Design the rear of two plates that carry the rocking pivot of a mower's gauge axle. Datum is the pivot's axis, an M16 bolt running fore and aft, with x to the right and z up. The front plate stands 50 mm ahead, face to face. Above is a beam 40 mm wide, whose underside is at z = 63. Two 12 mm round bars at x = ±15, z = 25 join the plates and stop the axle's rocking. An M8 bolt at x = -72, z = 17 must pass both plates when the user locks the axle level; its load is small. If one castor meets a stump, the pivot bolt presses on this plate with 5.6 kN sideways and 5.3 kN upward. Grass, mud and water are constant. The quantity is 60 a year.

The sideways force at the bolt bends the plate in its own plane, most at the beam, 63 mm higher: 5.6 kN x 63 mm = 353 N m.

I take 5 mm S235, laser-cut and 48 mm wide at the top. The bending gives 353,000 / 1,920 = 184 MPa and the upward force another 22, so about 205 against 235. The bars' help isn't counted. The margin is modest, but a stump is a rare load. The width also leaves 4 mm beside the beam on each side for the weld.

An ear on the left carries the locking hole, 8.5 mm for an M8 bolt, with about 10 mm of metal at its nearest edge. The lower edge is 30 mm below the axis and rounded, so grass slides off.

The pivot's 16.2 mm hole is drilled after welding, in line with the front plate, because the bolt fits closely.

The part in OpenSCAD (millimetres):

```openscad
// Rear cheek.

$fn = 96;

STRAP_T = 5;
CROSS_AT = [-395, 480];
HEAD_BEAM = [40, 30];
LOCK_AT = [-72, 17];
GAUGE_Z = 402;

top = CROSS_AT[1] - HEAD_BEAM[1] / 2 - GAUGE_Z;

function xy(p) = [p[0], p[1]];
function unit(v) = v / norm(v);

// Arc of radius r that rounds corner p, between its neighbours a and b.
function corner(a, p, b, r) =
    let (
        u = unit(a - p),
        v = unit(b - p),
        half = acos(u * v) / 2,
        centre = p + unit(u + v) * r / sin(half),
        from = p + u * r / tan(half) - centre,
        start = atan2(from[1], from[0]),
        turn = (cross(u, v) < 0 ? 1 : -1) * (180 - 2 * half),
        steps = ceil($fn * abs(turn) / 360)
    )
    [for (i = [0 : steps])
        let (angle = start + turn * i / steps)
        centre + r * [cos(angle), sin(angle)]];

// A polygon; a third number rounds that corner.
module outline(points) {
    n = len(points);
    polygon([
        for (i = [0 : n - 1])
            let (p = points[i])
            each len(p) == 3
                ? corner(xy(points[(i + n - 1) % n]), xy(p), xy(points[(i + 1) % n]), p[2])
                : [p]
    ]);
}

// Drawn in x, z and extruded along Y.
rotate([90, 0, 0])
    linear_extrude(height = STRAP_T, center = true)
        difference() {
            outline([
                [24, top], [-24, top], [-24, 31, 8], [-84, 31, 12],
                [-96, 10, 8], [-30, -30, 30], [27, -30, 26]
            ]);
            circle(d = 16.2);
            translate(LOCK_AT) circle(d = 8.5);
        }
```
